We need the frame round the mouth of a sprayer robot's hull. The hull is an open steel box with 3 mm walls. At the top its outside runs from x -305 to 577 and y ±245 mm, and the frame sits on that edge. A flat lid with a foam seal closes it against rain and hosing. Outside the seal a 1.9 mm steel spacer lies between frame and lid: it carries lid and deck, takes the bolts' clamping and sets the seal's squeeze. The lid is held by 18 M6 bolts from above: at y ±275 with x -325, -100, 155, 385 and 455, and at x -330 and 596 with y ±55 and ±165.

A deck of up to 440 kg rests on the lid over the side walls. Its 14 M6 bolts pass down through lid and frame into loose threaded bars beneath, at y ±275 with x -260, -189, -3, 64, 250, 314 and 565. On a 30 degree slope they hold 2.2 kN of sliding force. Battery and electronics go in through the mouth. We build 20 a year.

The seal needs one flat, unbroken face, so the rim is a single ring laser-cut from S235 plate and not four strips with joints to dress. It is welded to the hull all round.

The opening is 876 x 484 mm, flush with the inside of the walls. That leaves the whole mouth free for the battery and puts the ring's inner edge directly on the wall. The outside is 960 x 580 mm, which keeps at least 15 mm from each bolt's centre to the edge.

Plate of 6.35 mm gives the lid's M6 bolts six full threads, so they need no loose nuts under the rim. Those 18 holes are tapped. The deck's 14 are 6.6 mm clearance holes, because their thread is in the bars below. Shared out, the sliding force is 2,200/14 = 157 N a bolt, which the clamping carries easily. All the holes lie outside the hull wall, so a leaking thread drips outside.

The part in CadQuery (millimetres):

```python
"""Hull rim."""

import cadquery as cq

T11 = 3.04
P6 = 6.35
CLEAR = {3: 3.4, 4: 4.5, 5: 5.5, 6: 6.6, 8: 9, 10: 11, 12: 13.5}
HULL_Y, HULL_TOP, CLEARANCE = 245, 480, 150
HULL_IN = HULL_Y - T11
HULL_FRONT = 577
HULL = [(-305, HULL_TOP), (-398, 325), (-320, CLEARANCE), (517, CLEARANCE), (552, 185), (552, 315), (HULL_FRONT, 358), (HULL_FRONT, HULL_TOP)]
RIM_X = (-348, 612)
RIM_Y = 290
RIM_BOLT_Y = 275
BRACKET_X = (-260, -189, -3, 64, 250, 314, 565)
LID_BOLTS = [(x, s * RIM_BOLT_Y) for x in (-325, -100, 155, 385, 455) for s in (-1, 1)] + [(x, y) for x in (-330, 596) for y in (-165, -55, 55, 165)]
BRACKET_BOLTS = [(x, s * RIM_BOLT_Y) for x in BRACKET_X for s in (-1, 1)]


def plate(x0, x1, y, r):
    """A plate from x0 to x1 and -y to y, with its corners rounded."""
    return (
        cq.Workplane("XY", origin=(x0, 0, 0))
        .box(x1 - x0, 2 * y, P6, centered=(False, True, False))
        .edges("|Z")
        .fillet(r)
    )


rim_opening = plate(HULL[0][0] + T11, HULL_FRONT - T11, HULL_IN, 3)

result = (
    plate(*RIM_X, RIM_Y, 12)
    .cut(rim_opening)
    .faces(">Z")
    .workplane(origin=(0, 0, P6))
    .pushPoints(LID_BOLTS)
    .hole(6)
    .faces(">Z")
    .workplane(origin=(0, 0, P6))
    .pushPoints(BRACKET_BOLTS)
    .hole(CLEAR[6])
)
```
